- Links a robot's shoulder to its elbow, 1,300 mm apart, hanging on one side of a cheek.
- Datum: shoulder axis; z = 0 on the cheek's face.
- Shoulder drive: output face at z = 108, 189 mm pilot, 18 M16 on a 240 mm circle, and a 12 mm pin that stands out 16 mm on a 278 mm circle. Its 395 mm flange reaches z = 52 with its screws, and its 353 mm body z = 90.
- Elbow drive: face at z = 70, 152 mm pilot, 15 M16 on a 192 mm circle, and a like pin on a 222 mm circle.
- Round the elbow sits a 300 mm bore bearing, 25 mm wide from z = 70 and clamped to the arm by a ring with 16 M8 on a 278 mm circle. On it a plate turns through 140°; where it passes the arm it has a 206 mm radius and reaches z = 103.
- Balancer pin: 25 kN, 290 mm square off the arm's line at the shoulder, lug face at z = 109.
- Polyurethane stops against the cheek at both ends of the arm's swing, and where the forearm folds.
- Peaks: 24 kN·m at the shoulder falling to 12 at the elbow; 14 kN·m sideways.
- 100 a year.

Bending in two directions plus twist calls for a closed box, and the hubs, lug and stops make it a casting. Ductile iron in sand suits 100 a year and takes the balancer's pull in the same piece.

The box has 11 mm walls. It tapers from 446 mm deep at the shoulder to 242 mm at the elbow, as the moment falls. At 560 mm out it is 280 × 230 mm; a plain box of that size sees 19 kN·m / 880,000 mm³ = 22 MPa in the plane of its swing and 14 kN·m / 790,000 mm³ = 18 MPa sideways, together 40 MPa at a corner, and the bevelled back adds somewhat to that.

Both hubs have 32 mm floors under the M16 heads, reached from the back through covered openings. A pocket at the shoulder takes the drive's case.

Round the elbow hub a groove to z = 106 clears the turning plate by 3 mm. It narrows the arm there, so its roots are rounded to 8 and 16 mm, and the hub blends in with 24 mm. Two lugs carry the three buffers.

The part in FreeCAD (millimetres):

```python
"""Lower arm."""

import math
import FreeCAD as App
import Part
from FreeCAD import Vector


class Reducer:
    """Lengths run along the axis from the back of the case's flange."""

    def __init__(self, output_d, face, output_screw, output_angles, pin):
        self.output_d = output_d
        self.face = face
        self.output_screw = output_screw
        self.output_angles = output_angles
        self.pin = pin


UP = Vector(0, 0, 1)
DOWN = Vector(0, 0, -1)
XZ = App.Rotation(Vector(1, 0, 0), 90)
YZ = App.Rotation(Vector(1, 1, 1), 120)
PITCH = {3: 0.5, 4: 0.7, 5: 0.8, 6: 1, 8: 1.25, 10: 1.5, 12: 1.75, 16: 2, 20: 2.5}
TAP_DRILL = {3: 2.5, 4: 3.3, 5: 4.2, 6: 5, 8: 6.8, 10: 8.5, 12: 10.2, 16: 14, 20: 17.5}
CLEAR = {3: 3.4, 4: 4.5, 5: 5.5, 6: 6.6, 8: 9, 10: 11, 12: 13.5, 16: 17.5, 20: 22}


def polar(r, angle):
    return r * math.cos(math.radians(angle)), r * math.sin(math.radians(angle))


def ring(d, count, z, start=0):
    return [(*polar(d / 2, start + 360 * k / count), z) for k in range(count)]


def level(spots, z):
    return [(p[0], p[1], z) for p in spots]


def moved(frame, spots):
    return [frame.multVec(Vector(*p)) for p in spots]


def drill(spots, out, d, depth, thread=0):
    """Drilled holes that open toward `out`; with a thread length they are tapped, d is the thread's size."""
    tools = []
    for spot in spots:
        tool = Part.makeCylinder(d / 2, thread or depth, Vector(*spot), out * -1)
        if thread and depth > thread:
            tool = tool.fuse(Part.makeCylinder(TAP_DRILL[d] / 2, depth, Vector(*spot), out * -1))
        tools.append(tool)
    return tools


def tapped(spots, out, size, thread):
    return drill(spots, out, size, thread + math.ceil(3 * PITCH[size]), thread)


def tapped_through(spots, out, size, wall):
    return drill(spots, out, size, wall, wall)


def cleared(spots, out, size, wall):
    return drill(spots, out, CLEAR[size], wall)


def dowel_holes(spots, out, dowel):
    """Reamed for half of a dowel (diameter, length)."""
    return drill(spots, out, dowel[0], dowel[1] / 2 + 2)


LOWER_ARM_L = 1300
STOCK = 3
DRAFT = 2
LEAD_IN = 1
PLAY = 0.04
DIAMOND_PIN = (12, 32)
DIAMOND_ANGLE = 120
ZERO_PIN = 8  # two such holes line up across each joint, for the gauge pin by which its encoder is zeroed
SHOULDER_RV = Reducer(315, 108, 16, (-40, -24, -8, 8, 24, 40), DIAMOND_PIN)
ELBOW_RV = Reducer(253, 90, 16, (-38, -19, 0, 19, 38), DIAMOND_PIN)
PILOT_H = 4  # spigots that centre a link in a reducer's carrier
PORT = 10  # grease ports


def pilot_d(rv):
    return round(0.6 * rv.output_d)


def output_spots(rv, z):
    return [(*polar(round(0.38 * rv.output_d), gap + angle), z) for gap in (60, 180, 300) for angle in rv.output_angles]


def pin_spot(rv, z):
    return (*polar(round(0.44 * rv.output_d), DIAMOND_ANGLE), z)


LUG_W = 40
STOP_R = 245
STOP_AT = -30
STOP_LUG = (60, 48, 48)
BUFFER_STUD = 12
BALANCER_Z = 55
BALANCER_R = 42
BALANCER_CRANK = (0, 290)  # the rod's pin on the lower arm
SHOULDER_ZERO = (180, 165)  # on the lower arm, which stands upright when it is pinned
ARM_FACE, ARM_PARTING, ARM_CREASE, ARM_BACK, ARM_WALL = 8, 107, 172, 238, 11
ARM_BEAD_W, ARM_BEAD_H = 12, 4  # a bead runs along the parting, and round the hub
ARM_ROWS = [(0, 223, 200), (170, 196, 206), (330, 166, 234), (560, 140, ARM_BACK), (930, 123, ARM_BACK), (1170, 121, ARM_BACK), (LOWER_ARM_L, 121, ARM_BACK - 4)]
ARM_ROOM = (125, LOWER_ARM_L - 240)
ARM_NECK = [(86, 124, 6), (68, 166, 20), (38, 204, 10)]  # half of the way through to the elbow's hub: its walls grow from 18 over the groove to 30 and more at the sides and back, where the casting's riser feeds them
ARM_BULKHEAD = (104, 20)  # half width and wall of the hollow's end, which follows the relief round the elbow
HUB_RING = [(0, 0), (216, 0), (215, 66), (199, 80), (200, 158), (150, 215), (0, 215)]  # the wall between the hub and the arm's hollow
HUB_BACK, HUB_WALL, HEAD_BACK, POCKET_R = 212, 32, 241, 138
ELBOW_FACE = -20  # of the forearm's hub
ELBOW_OUTPUT = ELBOW_FACE + ELBOW_RV.face
CROSS_ROLLER, ROLLER_PLAY, ROLLER_PROUD = (300, 360, 25), 0.1, 0.2  # RB30025; it stands proud of both seats, so that the rings clamp it
ROLLER_DEPTH = CROSS_ROLLER[2] - ROLLER_PROUD
HEAD_R, HEAD_LEDGE, HEAD_BLEND = 162, 92, 24  # the elbow's hub, z of its underside, and the round with which the arm runs into it
RELIEF_R, RELIEF_Z, RELIEF_ROOTS = 222, ARM_PARTING - 1, (8, 16)  # the groove in which the elbow plate turns, and its rounds at the hub and at the arm
RELIEF_END, RELIEF_END_ROOT = LOWER_ARM_L - 214, 40  # at both ends the groove runs out square to the arm's flanks
COVER_SCREWS = ring(296, 6, 0)
HUB_PORTS = [(0, 35), (0, -35)]
SHOULDER_STOP = App.Placement(Vector(*polar(STOP_R, STOP_AT), 0), App.Rotation(UP, STOP_AT))
ELBOW_STOP = App.Placement(Vector(LOWER_ARM_L - 340, -36, 0), App.Rotation(UP, 41))  # a lug behind the elbow's range
EARTH_AT = (380, 0)
BALANCER_EYE_W = 22
BALANCER_GAP = 3
BALANCER_LUG = BALANCER_Z + BALANCER_EYE_W / 2 + BALANCER_GAP + LUG_W  # z of the outer face of the arm's lug
STUB_FLANGE = 76
STUB_SCREWS = ring(58, 4, 0, 45)
CLAMP_SCREWS = 16
INNER_CLAMP = (258, 318, 278)
PIN_NOSE = 40


def outline(corners, frame=App.Placement()):
    """A polygon in the xy plane of `frame`; a corner's third number is its radius."""
    points = [frame.multVec(Vector(c[0], c[1], 0)) for c in corners]
    bends = []
    for k, (corner, p) in enumerate(zip(corners, points)):
        if len(corner) < 3:
            bends.append((p, None, p))
            continue
        r = corner[2]
        u = (points[k - 1] - p).normalize()
        v = (points[(k + 1) % len(points)] - p).normalize()
        half = u.getAngle(v) / 2
        reach = r / math.tan(half)
        middle = p + (u + v).normalize() * (r / math.sin(half) - r)
        bends.append((p + u * reach, middle, p + v * reach))
    edges = []
    for (start, middle, end), following in zip(bends, bends[1:] + bends[:1]):
        if middle is not None:
            edges.append(Part.Arc(start, middle, end).toShape())
        edges.append(Part.LineSegment(end, following[0]).toShape())
    return Part.Wire(edges)


def belt(circles, grow=0):
    """The outline of a belt laid counter-clockwise round circles (x, y, r)."""
    circles = [(Vector(x, y, 0), r + grow) for x, y, r in circles]
    normals = []
    for (a, ra), (b, rb) in zip(circles, circles[1:] + circles[:1]):
        normals.append(math.degrees(math.atan2((b - a).y, (b - a).x) - math.acos((ra - rb) / (b - a).Length)))
    edges = []
    for k, (centre, r) in enumerate(circles):
        start, end, (onward, next_r) = normals[k - 1], normals[k], circles[(k + 1) % len(circles)]
        sweep = (end - start) % 360
        edges.append(Part.Arc(*[centre + Vector(*polar(r, start + sweep * part), 0) for part in (0, 0.5, 1)]).toShape())
        edges.append(Part.LineSegment(centre + Vector(*polar(r, end), 0), onward + Vector(*polar(next_r, end), 0)).toShape())
    return Part.Wire(edges)


def oblong(x0, x1, y0, y1, radius=0):
    return outline([(x, y, radius) if radius else (x, y) for x, y in ((x0, y0), (x1, y0), (x1, y1), (x0, y1))])


def disc(d, z0, z1, taper=0, at=(0, 0)):
    """A round body from z0 up to z1; with a taper it narrows toward z1."""
    base = Vector(at[0], at[1], z0)
    if taper:
        return Part.makeCone(d / 2, d / 2 - (z1 - z0) * math.tan(math.radians(taper)), z1 - z0, base)
    return Part.makeCylinder(d / 2, z1 - z0, base)


def prism(wire, z0, z1):
    """Extrudes an outline from z0 to z1."""
    face = Part.Face(wire)
    face.translate(Vector(0, 0, z0))
    return face.extrude(Vector(0, 0, z1 - z0))


def drafted(shape, z0, z1):
    """A cast body that narrows from z0 toward z1; shape(inset) draws its outline."""
    wires = [shape(0), shape(abs(z1 - z0) * math.tan(math.radians(DRAFT)))]
    for wire, z in zip(wires, (z0, z1)):
        wire.translate(Vector(0, 0, z))
    return Part.makeLoft(wires, True, True)


def spin(profile, at=App.Placement()):
    """Revolves a profile of (r, z) about the z of `at`."""
    face = Part.Face(outline(profile, App.Placement(Vector(0, 0, 0), XZ)))
    return face.revolve(Vector(0, 0, 0), UP, 360).transformed(at.toMatrix())


def facing(spot, out):
    """The place at a spot whose z points along `out`."""
    return App.Placement(Vector(*spot), App.Rotation(UP, Vector(*out)))


def mill(spots, out, outer, inner, height, mouth=0):
    """Milled round faces that look toward `out`, cut from `height` above; `mouth` is the height of a bore's lead-in."""
    r, top = outer / 2, height + 0.5
    wall = [(r, mouth - LEAD_IN), (r + LEAD_IN, mouth), (r + LEAD_IN, top)] if mouth else [(r, top)]
    return [spin([(inner / 2, 0), (r, 0), *wall, (inner / 2, top)], facing(spot, out)) for spot in spots]


def between(rows, x):
    """The row at x, on the straight line between its neighbours."""
    a, b = next((a, b) for a, b in zip(rows, rows[1:]) if a[0] <= x <= b[0])
    return tuple(u + (v - u) * (x - a[0]) / (b[0] - a[0]) for u, v in zip(a, b))


def stations(rows, first, last):
    return [between(rows, first), *[row for row in rows if first + 40 < row[0] < last - 40], between(rows, last)]


def stub_seats(spot, out):
    """A lug's face, and the bore through it for a pin of the balancer."""
    return mill([spot], out, STUB_FLANGE + 4, 0, STOCK) + mill([Vector(*spot) - out * (LUG_W + 1)], out, PIN_NOSE, 0, LUG_W + 1, LUG_W + 1)


def stub_holes(spot, out):
    return tapped(moved(facing(spot, out), STUB_SCREWS), out, 6, 12)


def centred(size, inset=0, radius=8):
    return oblong(inset - size[0] / 2, size[0] / 2 - inset, inset - size[1] / 2, size[1] / 2 - inset, radius)


HEAD_AT = App.Placement(Vector(LOWER_ARM_L, 0, 0), App.Rotation())
HUBS = [(App.Placement(), SHOULDER_RV, SHOULDER_RV.face, HUB_BACK), (HEAD_AT, ELBOW_RV, ELBOW_OUTPUT, HEAD_BACK)]  # place, reducer, its face, the cover's seat
BUFFER_Z = -LUG_W / 2
BUFFER_PLACES = [stop * facing((0, side * (STOP_LUG[1] / 2 - (ARM_FACE + 2 - BUFFER_Z) * math.tan(math.radians(DRAFT))), BUFFER_Z), (0, *polar(side, -side * DRAFT)))
                 for stop, side in ((SHOULDER_STOP, 1), (SHOULDER_STOP, -1), (ELBOW_STOP, -1))]  # on the drafted flanks of the stop lugs
CRANK_SPOT = (*BALANCER_CRANK, BALANCER_LUG)


def carrier_seats(at, rv, face, outer):
    return (mill(moved(at, [(0, 0, face - PILOT_H)]), DOWN, outer, pilot_d(rv) - 46, STOCK)
            + mill(moved(at, [(0, 0, face)]), DOWN, outer, pilot_d(rv) - PLAY, PILOT_H))


def arm_side(half, back, wall=0):
    """A flat face toward the cheek, and two facets that lead round to a narrow back."""
    crease = ARM_CREASE - (ARM_BACK - back) / 2
    bead = [(half, ARM_PARTING - ARM_BEAD_W / 2), (half + ARM_BEAD_H, ARM_PARTING), (half, ARM_PARTING + ARM_BEAD_W / 2)]
    return [(half - 4 - wall, ARM_FACE + wall, 14 - wall / 2), *([(half - wall, ARM_PARTING)] if wall else bead), (half - 18 - wall, crease - wall / 3, 40), (half - 68 - wall / 2, back - wall, 30 - wall)]


def arm_section(x, half, back, wall=0):
    side = arm_side(half, back, wall)
    return outline(side + [(-c[0], *c[1:]) for c in side[::-1]], App.Placement(Vector(x, 0, 0), YZ))


def elbow_relief(low):
    end = outline([(RELIEF_END - 5, low), (LOWER_ARM_L, low), (LOWER_ARM_L, RELIEF_Z), (RELIEF_END, RELIEF_Z, RELIEF_END_ROOT)],
                  App.Placement(Vector(0, -HEAD_R, 0), XZ))
    relief = Part.Face(end).extrude(Vector(0, 2 * HEAD_R, 0))
    relief = relief.cut(disc(2 * (HEAD_R + HEAD_BLEND), low, RELIEF_Z, at=(LOWER_ARM_L, 0)))
    groove = spin([(0, low), (RELIEF_R + 4, low), (RELIEF_R - 1, RELIEF_Z, RELIEF_ROOTS[1]), (HEAD_R + 2, RELIEF_Z, RELIEF_ROOTS[0]), (HEAD_R - 1, HEAD_LEDGE), (0, HEAD_LEDGE)], HEAD_AT)
    return relief.fuse(groove).removeSplitter()


def lower_arm_body():
    spigot_r, spigot_z = CROSS_ROLLER[0] / 2 + STOCK, ELBOW_OUTPUT - PILOT_H - STOCK
    low, high = -30, HEAD_BACK + 30
    body = Part.makeLoft([arm_section(*row) for row in ARM_ROWS], True, False, False, 8)
    body = body.fuse(spin([(0, low), (HEAD_R + 8, low), (HEAD_R - 3, high), (0, high)], HEAD_AT)).removeSplitter()
    # where the arm runs into the elbow's hub
    joint = [e for e in body.Edges if all(v.X > LOWER_ARM_L - 200 and 0 < v.Z < HEAD_BACK for v in e.Vertexes)]
    body = body.makeFillet(HEAD_BLEND, joint)
    body = body.cut(disc(2 * (HEAD_R + HEAD_BLEND), HEAD_BACK, high, at=(LOWER_ARM_L, 0)))
    top = max(body.Faces, key=lambda f: f.CenterOfMass.z)
    body = body.makeFillet(3, top.Edges)
    body = body.cut(elbow_relief(low))

    half, back = ARM_ROWS[0][1:]
    hub = Part.Face(outline([(0, ARM_FACE), *arm_side(half, back), (0, back)], App.Placement(Vector(0, 0, 0), YZ)))
    additions = [hub.revolve(Vector(0, 0, 0), UP, 180), disc(2 * HEAD_R + 2, ARM_CREASE, HUB_BACK, DRAFT)]
    for stop in (SHOULDER_STOP, ELBOW_STOP):
        lug = drafted(lambda inset: centred(STOP_LUG, inset, 6 - inset), ARM_FACE + 2, ARM_FACE - STOP_LUG[2])
        additions.append(lug.transformed(stop.toMatrix()))
    for z in (BALANCER_LUG - LUG_W, BALANCER_LUG):
        additions.append(drafted(lambda inset: belt([(0, 140, 80), (*BALANCER_CRANK, BALANCER_R)], -inset), ARM_PARTING, z))
    additions += [
        disc(STUB_FLANGE + 2, BALANCER_LUG, BALANCER_LUG + STOCK, at=BALANCER_CRANK),
        spin([(0, spigot_z), (spigot_r, spigot_z), (spigot_r + 1, HEAD_LEDGE), (0, HEAD_LEDGE)], HEAD_AT),
        disc(60, ARM_BACK - 12, HEAD_BACK + STOCK, 10, EARTH_AT),
    ]
    for addition in additions:
        body = body.fuse(addition)
    body = body.cut(disc(pilot_d(ELBOW_RV) - 38, spigot_z, ELBOW_OUTPUT + 6, 5, (LOWER_ARM_L, 0)))
    return body.removeSplitter()


def lower_arm_room():
    room = Part.makeLoft([arm_section(*row, ARM_WALL) for row in stations(ARM_ROWS, *ARM_ROOM)], True, False, False, 8)
    room = room.cut(spin(HUB_RING, App.Placement(Vector(0, 0, 0), App.Rotation(UP, 180))))  # its seam lies away from the hollow
    for stop in (SHOULDER_STOP, ELBOW_STOP):
        room = room.cut(disc(90, 0, ARM_FACE + 22, at=(stop.Base.x, stop.Base.y)))
    room = room.cut(disc(30, ARM_BACK - 16, ARM_BACK, at=EARTH_AT))

    neck = Part.Face(outline(ARM_NECK + [(-c[0], *c[1:]) for c in ARM_NECK[::-1]], App.Placement(Vector(ARM_ROOM[1] - 20, 0, 0), YZ)))
    half, wall = ARM_BULKHEAD
    bulkhead = prism(oblong(ARM_ROOM[1] - 20, RELIEF_END - wall, -half, half), ARM_FACE + wall, ARM_PARTING + 4)
    floor = SHOULDER_RV.face - PILOT_H - STOCK
    additions = [
        prism(oblong(100, 240, -80, 80, 10), 146, 184),
        neck.extrude(Vector(LOWER_ARM_L - ARM_ROOM[1] - 70, 0, 0)),
        bulkhead.cut(disc(2 * (RELIEF_R + wall), ARM_FACE, ARM_PARTING + 10, at=(LOWER_ARM_L, 0))),
        spin([(0, -20), (204, -20), (203, 58, 10), (186, 70, 10), (184, floor, 8), (0, floor)]),
        disc(pilot_d(SHOULDER_RV) - 38, floor, SHOULDER_RV.face + 6, 5),
    ]
    for (at, rv, face, back), belly in zip(HUBS, (188, 148)):
        floor = face + HUB_WALL + STOCK
        additions.append(spin([(0, floor), (belly - 3, floor, 4), (belly, floor + 11, 6), (POCKET_R, back - 18), (POCKET_R, back + 20), (0, back + 20)], at))
    for addition in additions:
        room = room.fuse(addition)
    return room.removeSplitter()


body = lower_arm_body()
room = lower_arm_room()

seats = [
    *carrier_seats(App.Placement(), SHOULDER_RV, SHOULDER_RV.face, 320),
    *carrier_seats(HEAD_AT, ELBOW_RV, ELBOW_OUTPUT, 316),
    *mill([(LOWER_ARM_L, 0, ELBOW_OUTPUT + ROLLER_DEPTH)], DOWN, CROSS_ROLLER[0] + 40, CROSS_ROLLER[0] - ROLLER_PLAY, ROLLER_DEPTH),
]
for at, rv, face, back in HUBS:
    seats += mill(moved(at, output_spots(rv, face + HUB_WALL)), UP, 28, 0, STOCK)
seats += mill([(*EARTH_AT, HEAD_BACK)], UP, 64, 0, STOCK)
seats += stub_seats(CRANK_SPOT, UP)

holes = []
for at, rv, face, back in HUBS:
    holes += tapped_through(moved(at, level(HUB_PORTS, face + HUB_WALL + STOCK)), UP, PORT, HUB_WALL + STOCK - 6)
    holes += cleared(moved(at, output_spots(rv, face + HUB_WALL)), UP, rv.output_screw, HUB_WALL)
    holes += tapped(moved(at, level(COVER_SCREWS, back)), UP, 6, 12)
    holes += dowel_holes(moved(at, [pin_spot(rv, face)]), DOWN, rv.pin)
holes += tapped(moved(HEAD_AT, ring(INNER_CLAMP[2], CLAMP_SCREWS, ELBOW_OUTPUT)), DOWN, 8, 15)
for place in BUFFER_PLACES:
    holes += tapped([place.Base], place.Rotation.multVec(UP), 8, BUFFER_STUD + 2)
holes += tapped([(*EARTH_AT, HEAD_BACK)], UP, 6, 10)
holes += stub_holes(CRANK_SPOT, UP)
holes += drill([(*SHOULDER_ZERO, ARM_FACE)], DOWN, ZERO_PIN, ARM_WALL + 1)

part = body.cut(room)
for seat in seats:
    part = part.cut(seat)
part = part.cut(holes)

result = part.removeSplitter()
Part.show(result)
```
